- Seals a plastic end cap to the painted cast housing of a robot wrist, against dust and splashes (IP54).
- The cap's hard rim rests on the casting. Inside that rim, a flat gap of 1.4 mm remains between cap and casting.
- The gap is bounded inside by the cap's collar, 63.6 mm at its widest and up to 0.2 mm off centre, and outside by the cap's rim, 69.3 mm.
- Three small screws at 0.3 Nm hold the cap, which is only about 2 mm thick and must not bow.
- The cap comes off for service, and the seal should come away with it.
- 1,800 a year.

A thin cap on three lightly tightened screws cannot squeeze solid rubber evenly, so the seal is soft foam. At 2 mm thick it is pressed to 1.4 mm, a squeeze of 30%. The hard rim sets that figure, not the screws.

The ring is 65 mm inside and 69 mm outside. It stays 0.5 mm clear of the collar at the tightest place and 0.15 mm inside the rim, so it is not pinched when the cap goes down. A width of 2 mm, equal to the thickness, lets it stand without folding.

With a flat, constant section, the gasket is stamped from self-adhesive sheet on a steel-rule die and stuck to the cap, so both lift off together.

The model, in build123d:

```python
"""Small gasket."""

import math
from types import SimpleNamespace
from build123d import *

SHOULDER_HEIGHT = 140
UPPER_ARM = 270
FOREARM = 256
WRIST_OFFSET = 103
YAW, LEAN, BEND, PITCH, SWING, ROLL = -17.5, 18, 78, -8, 90, 45
DOWEL_HOLE_UNDER = 0.02
PIN_SUNK = 0.3
SLOT_PLAY = 0.1
SLIDE = 1.5  # the white ring in each seam; a rubber band or ring shuts the rest
BAND_SEAT = 1.8
LINK_RING_SQUEEZE = 0.5
PILOT = 3
PLATE = 4.5
PLATE_LIP = 1.5
SPRING = 1
SHIM = 0.5  # picked in steps of 0.05: the rear one leaves its bearing 0.05 of end float at most, the front one sets the wave spring's height
FLOAT = 0.8  # from the brake disc and from each encoder ring to the shoulder under it
POSTS = (60, 180, 300)
CAP_POST = 10
PCB = 1.6
POLE_PAIRS, TRACK_GAP = 32, 3.6  # master track of an encoder ring; the nonius track inside it has one pair less
RING_HEIGHT = 4.2
READER = 0.9
AIR_GAP = 0.4
RING_SCREW = (2, 5)
RING_MAGNET, RING_WAY = 1, 0.5  # thickness of a ring's magnet; free way between the motor ring's magnet and the shaft's end, for setting the air gap
GASKET = 2
GASKET_WIDTH = 2
LARGE = SimpleNamespace(
    name="Large", d=96, centre=60, port=58, top=54.5, slant=11, crown=8, rim=92, disc=73, cap=9.7, cap_slope=25, waist=89,
    recess=3.5, spigot=91, port_bore=70, port_flange=14.5, port_circle=80, port_screw=(4, 10), washer=(4.3, 8), spanner=4, keyhole=8.8, pin=(6, 10), key=3.04, neck=69,
    size=20, gear=90, gear_foot=4, gear_width=28.5, gear_circle=84, gear_screws=12, gear_screw=30, race_foot=12,
    ring=70, ring_width=10, ring_pilot=55, ring_circle=62, flange_screw=16, pocket=(24, 54), flex=51, brim_pilot=76, adapter=4,
    stator=70, stator_bore=42, stack=16, end_turn=4, deck=63, plate=81, plate_circle=75, plate_screw=(3, 10), window=52,
    shaft_bore=17, hub_seat=23, flats=21.5, rotor_seat=28, collar=32, tail=21,
    bearing=("6805", 25, 37, 7), abutment=32, seal=(25, 32, 4), nose_seal=(20, 26, 4),
    tube=15.875, tube_seat=15, tube_bore=13, brake=56, brake_height=15, brake_circle=50.5, brake_screw=(2.5, 20),
    reader="iC-MU150", pole=1.5, magnet=(20, 34.5), board=74, plug_circle=56, bus_plug=(26.5, 11), bundle=3.3,
    rated=52, peak=107, motor_nm=0.9, brake_nm=0.8, preload=120, phase_amps=6, phase_contacts=3, contacts=2, fuse=3)  # rated and peak are the gear's
SMALL = SimpleNamespace(
    name="Small", d=76, centre=50, port=48, top=44, slant=8, crown=7, rim=72, disc=55, cap=9.5, cap_slope=32, waist=71,
    recess=3, spigot=71, port_bore=52, port_flange=11.5, port_circle=61, port_screw=(3, 8), washer=(3.2, 6), spanner=3.5, keyhole=6.8, pin=(4, 8), key=2.66, neck=50,
    size=14, gear=70, gear_foot=3, gear_width=23.5, gear_circle=64, gear_screws=8, gear_screw=25, race_foot=9.5,
    ring=50, ring_width=9, ring_pilot=38, ring_circle=44, flange_screw=12, pocket=(21, 37), flex=35.6, brim_pilot=56, adapter=3,
    stator=50, stator_bore=31, stack=10, end_turn=3, deck=48, plate=61, plate_circle=55, plate_screw=(2.5, 10), window=42,
    shaft_bore=13.5, hub_seat=18.5, flats=17.4, rotor_seat=22, collar=25, tail=17,
    bearing=("6704", 20, 27, 4), abutment=24, seal=(20, 25, 3), nose_seal=(17, 23, 3),
    tube=12.7, tube_seat=12, tube_bore=10, brake=40, brake_height=12, brake_circle=35.5, brake_screw=(2, 16),
    reader="iC-MU", pole=1.28, magnet=(15, 29), board=58, plug_circle=41, bus_plug=(20.5, 8), bundle=2.9,
    rated=10, peak=35, motor_nm=0.18, brake_nm=0.2, preload=55, phase_amps=1.8, phase_contacts=2, contacts=1, fuse=2)
for m in (LARGE, SMALL):
    m.lane = m.spanner + 1  # the open seam, which the click wrench's open-end head enters
    m.foot = m.lane
    m.band_top = m.foot + BAND_SEAT
    m.band, m.link_ring = m.band_top - SLIDE, m.lane - SLIDE + LINK_RING_SQUEEZE
    m.mouth = m.rim - 9
    m.hub_foot = -m.recess - 2
    m.pilot_top = m.gear_foot + PILOT
    m.nose = m.pilot_top - m.nose_seal[2]
    m.cam_foot, m.cam_top = m.pilot_top + 0.6, m.gear_foot + m.ring_width + 1.5
    m.gear_top = m.gear_foot + m.gear_width
    m.shoulder = m.gear_top + m.adapter
    m.front_top = m.gear_top + 0.5
    m.front_foot = m.front_top - m.bearing[3]
    m.spring_seat = m.front_foot - SPRING - SHIM  # the front bearing floats on its wave spring
    m.seal_foot = m.spring_seat - 0.5 - m.seal[2]
    m.stack_foot = m.shoulder + 0.5 + m.end_turn
    m.stack_top = m.stack_foot + m.stack
    m.stator_stop = m.stator - 3
    m.lead_radius = m.brake / 2 + 2
    m.plate_top = m.deck + PLATE
    m.rear_foot = m.plate_top - m.bearing[3]  # the rear bearing locates the shaft: it is shut in between the plate's lip and the brake
    m.plate_foot = m.rear_foot - SHIM - PLATE_LIP
    m.brake_top = m.plate_top + m.brake_height
    m.disc_foot, m.disc_top = m.brake_top - 6, m.brake_top - 1
    m.encoder_post, m.drive_post = m.brake_height + 6, m.brake_height + 15
    m.encoder_board, m.drive_board = m.plate_top + m.encoder_post, m.plate_top + m.drive_post
    m.motor_ring = m.encoder_board - READER - AIR_GAP - RING_HEIGHT  # one ring faces each side of the encoder board
    m.output_ring = m.encoder_board + PCB + READER + AIR_GAP
    m.reader_radius = POLE_PAIRS * m.pole / math.pi - TRACK_GAP / 2
    m.tail_foot, m.tail_top = m.motor_ring - FLOAT, m.motor_ring + RING_HEIGHT - RING_MAGNET - RING_WAY
    m.tube_top, m.ring_hub = m.output_ring + RING_HEIGHT, m.tube_seat + 2 * RING_SCREW[1]
    m.post_top = m.drive_board + PCB + CAP_POST
    m.post_circle = m.brake + 6
    m.pin_depth = m.pin[1] - m.recess + PIN_SUNK
    m.pin_hole, m.pin_slot = m.pin[0] - DOWEL_HOLE_UNDER, m.pin[0] + SLOT_PLAY
ELBOW_REACH = 90
ELBOW_DROP = LARGE.port + SMALL.centre + SMALL.port - WRIST_OFFSET
LARGE.link = UPPER_ARM - 2 * LARGE.port
SMALL.link = FOREARM - ELBOW_REACH - SMALL.port
BASE_HEIGHT = SHOULDER_HEIGHT - LARGE.centre
BASE_BOARD_AT = -30
BASE_POST_CIRCLE = 39
BASE_POST = 8
TOOL_FLOOR = 26
TOOL_POST_CIRCLE = 39
TOOL_POSTS = (0, 120, 240)
TOOL_SPACER = 3
TOOL_CLIP_TURN = 145
TOOL_BOARD_FOOT = TOOL_SPACER - TOOL_FLOOR
LARGE.strap, SMALL.strap = LARGE.link / 2 + 4, SMALL.link / 2
LARGE.strap_head, LARGE.strap_eye, SMALL.strap_head, SMALL.strap_eye = 182, 260, 58, 43


def ray(radius, angle, z=0):
    return Vector(radius * math.cos(math.radians(angle)), radius * math.sin(math.radians(angle)), z)


def around(circle, angles, z=0):
    return [Pos(ray(circle / 2, a, z)) for a in angles]


def radial(angle, radius, z):
    """A place on a cylinder, with Z pointing outward."""
    return Rot(0, 0, angle) * Pos(radius, 0, z) * Rot(0, 90, 0)


def port(m):
    return radial(0, m.port, m.centre)


FLIP = Rot(180, 0, 0)
ELBOW_PORT = radial(0, ELBOW_REACH, -ELBOW_DROP) * Rot(0, 0, 180)
O1 = Pos(0, 0, BASE_HEIGHT)
J1 = O1 * Rot(0, 0, YAW)
O2 = J1 * port(LARGE)
J2 = O2 * Rot(0, 0, 180 + LEAN)
UPPER = J2 * port(LARGE)
J3 = UPPER * Pos(0, 0, LARGE.link) * FLIP * port(LARGE).inverse()
O3 = J3 * Rot(0, 0, 180 + BEND)
FORE = O3 * ELBOW_PORT
J4 = FORE * Pos(0, 0, SMALL.link) * FLIP * port(SMALL).inverse()
O4 = J4 * Rot(0, 0, 180 - PITCH)
J5 = O4 * port(SMALL).inverse()
O5 = J5 * Rot(0, 0, -SWING)
J6 = O5 * port(SMALL).inverse()
O6 = J6 * Rot(0, 0, ROLL)


def broken(profile):
    """Corners (diameter, z) of a turned profile; a third number breaks that corner by so much."""
    points = []
    for k, (d, z, *edge) in enumerate(profile):
        for to in (profile[k - 1], profile[(k + 1) % len(profile)]) if edge else ():
            share = edge[0] / math.hypot((to[0] - d) / 2, to[1] - z)
            points.append((d + (to[0] - d) * share, z + (to[1] - z) * share))
        if not edge:
            points.append((d, z))
    return points


def half_section(profile, at=Location()):
    return at * Face(Wire.make_polygon([(d / 2, 0, z) for d, z in broken(profile)]))


def sleeve(bore, outside, foot, top):
    return [(bore, foot), (outside, foot), (outside, top), (bore, top)]


def base_posts(z):
    return [Pos(BASE_BOARD_AT, 0) * p for p in around(BASE_POST_CIRCLE, POSTS, z)]


def gasket_profile(m):
    return sleeve(m.rim - 3 - 2 * GASKET_WIDTH, m.rim - 3, 0, GASKET)


def wire_clip_places(m):
    """Under the two standoffs next to the bus sockets, with X toward the eye."""
    return [Pos(ray(m.post_circle / 2, post, m.drive_board + PCB)) * Rot(0, 0, post + turn) for post, turn in zip(POSTS[::2], (-90, 115))]


TOOL_CLIP = Pos(ray(TOOL_POST_CIRCLE / 2, TOOL_POSTS[0], TOOL_BOARD_FOOT + PCB)) * Rot(0, 0, TOOL_CLIP_TURN)
BASE_CLIP = base_posts(BASE_POST + PCB)[1]
LINKS = ["base", "shoulder", "upper arm", "forearm", "wrist 1", "wrist 2", "tool"]


def joint(k, m, frame, output, speed):
    """J1 and J2 stand on their outputs and turn with the link that they drive; the others drive the next link."""
    inner, outer = LINKS[k], LINKS[k + 1]
    case, driven = (outer, inner) if k < 2 else (inner, outer)
    return SimpleNamespace(name=f"J{k + 1}", k=k, m=m, frame=frame, output=output, speed=speed, inner=inner, outer=outer, case=case, driven=driven)


JOINTS = [joint(0, LARGE, J1, O1, 144), joint(1, LARGE, J2, O2, 144), joint(2, LARGE, J3, O3, 180),
          joint(3, SMALL, J4, O4, 224), joint(4, SMALL, J5, O5, 224), joint(5, SMALL, J6, O6, 224)]
LARGE.ports = [(O1, "Base-1", "base"), (O2, "Large housing-1", "shoulder"), (UPPER, "Large housing-2", "upper arm"), (J3 * port(LARGE), "Large housing-3", "upper arm"), (O3, "Elbow-1", "forearm")]
SMALL.ports = [(FORE, "Elbow-1", "forearm"), (J4 * port(SMALL), "Small housing-1", "forearm"), (O4, "Small housing-2", "wrist 1"), (O5, "Small housing-3", "wrist 2"), (O6, "Tool end-1", "tool")]


def clip_size(j, side):
    """From J3's bore on, the bus is the wrist's thinner bundle."""
    return SMALL if (j.name, side) == ("J3", -1) else j.m


for m in (LARGE, SMALL):  # by joint and side: 1 toward the port, -1 toward the bore
    m.clips = {(j.name, side): j.frame * wire_clip_places(j.m)[side < 0] for j in JOINTS for side in (1, -1) if clip_size(j, side) is m}
LARGE.clips["base", 1], SMALL.clips["tool", -1] = BASE_CLIP, O6 * TOOL_CLIP
profile = gasket_profile(SMALL)

with BuildPart() as piece:
    revolve(half_section(profile), Axis.Z)

result = piece.part
```
